Three shafts run one inside the other through a robot's forearm. This is the front length of the middle one, which drives the wrist's tilt.

Distances are from its front end, backwards:
- Front: it is pressed 24 mm deep into a gear's 19.98 mm socket. A key, 4 × 4 × 10 mm, centred at 14 mm, carries the torque and stands 2 mm proud.
- Rear: it is pressed 25 mm deep into a sleeve's 19.97 mm socket, whose bottom lies at 295 mm. The sleeve joins it to the shaft's next length, of the same section, and carries the inner shaft in a needle bearing. No bearing holds the sleeve from outside.
- Bearings: the gear's lie just ahead of the front end. The next one around the shaft is centred at 607.5 mm.
- A 10 mm shaft turns inside it at another speed, and must not touch.
- Around it turns a tube of 26.2 mm bore.
- Torque 2.5 N·m at peak; speed up to 3,000 rpm.
- 400 a year.

The two sockets call for a 20 mm outside, true and smooth enough to press. Ground, hardened hollow bar comes that way, so the shaft is only cut to 295 mm with an abrasive wheel, ground at the ends and given its key seat with a carbide cutter, as the skin is too hard for a toothed steel saw or cutter.

The 14.2 mm bore leaves 2.1 mm around the inner shaft, and the outside leaves 3.1 mm to the tube around it. Both gaps allow for some bending at speed. No bearing holds the rear end, so the span that can whirl is the 607.5 mm between bearings. A plain tube of that length would whirl near 8,000 rpm. The sleeve near its middle and the weight of the inner shaft bring this down to about 6,000, still twice the 3,000 needed.

Torsion is slight: 2.5 N·m gives about 2 MPa and under 0.05° of twist. That allows a key seat 2 mm deep in a 2.9 mm wall. Only 0.9 mm is left under the key, and this is the shaft's weakest place.

Both ends carry a ground taper, 3 mm long and 0.5 mm deep, which starts them straight in their sockets.

CAD program (FreeCAD, mm):

```python
"""The front length of shaft 5, which runs inside shaft 4 and around shaft 6.
z runs forwards along the axis: the rear end is at z = 553, the front end at z = 848."""

import FreeCAD as App
import Part
from FreeCAD import Vector

LEAD_IN = 0.5
FOREARM_LENGTH = 920
KEY_20 = (20, 4, 4, 10, 2)  # shaft, width, height, length, sunk
MITRE_PINION_END = 96
MITRE_SOCKET = 72
SHAFT_TAPER = 3  # length of the lead-in at each end
SLEEVE_X = 510  # from the front
SLEEVE_STOP = 43  # the shaft's end in the sleeve


def make_key(key, z):
    """A DIN 6885 key, sunk so deep in its shaft."""
    shaft, width, height, length, sunk = key
    x = shaft / 2 - sunk
    w = width / 2
    s = length / 2 - w
    a, b = Vector(x, -w, z - s), Vector(x, -w, z + s)
    c, d = Vector(x, w, z + s), Vector(x, w, z - s)
    wire = Part.Wire([
        Part.LineSegment(a, b).toShape(),
        Part.Arc(b, Vector(x, 0, z + length / 2), c).toShape(),
        Part.LineSegment(c, d).toShape(),
        Part.Arc(d, Vector(x, 0, z - length / 2), a).toShape(),
    ])
    return Part.Face(wire).extrude(Vector(height, 0, 0))


d, bore = 20, 14.2
start, end = SLEEVE_X + SLEEVE_STOP, FOREARM_LENGTH - MITRE_SOCKET
taper = SHAFT_TAPER
r = d / 2

points = ((bore / 2, start), (r - LEAD_IN, start), (r, start + taper), (r, end - taper), (r - LEAD_IN, end), (bore / 2, end))
outline = [Vector(x, 0, z) for x, z in points]
profile = Part.Face(Part.makePolygon(outline + outline[:1]))
shaft = profile.revolve(Vector(0, 0, 0), Vector(0, 0, 1), 360)
shaft = shaft.cut(make_key(KEY_20, FOREARM_LENGTH - MITRE_PINION_END + 10))

result = shaft
Part.show(result)
```
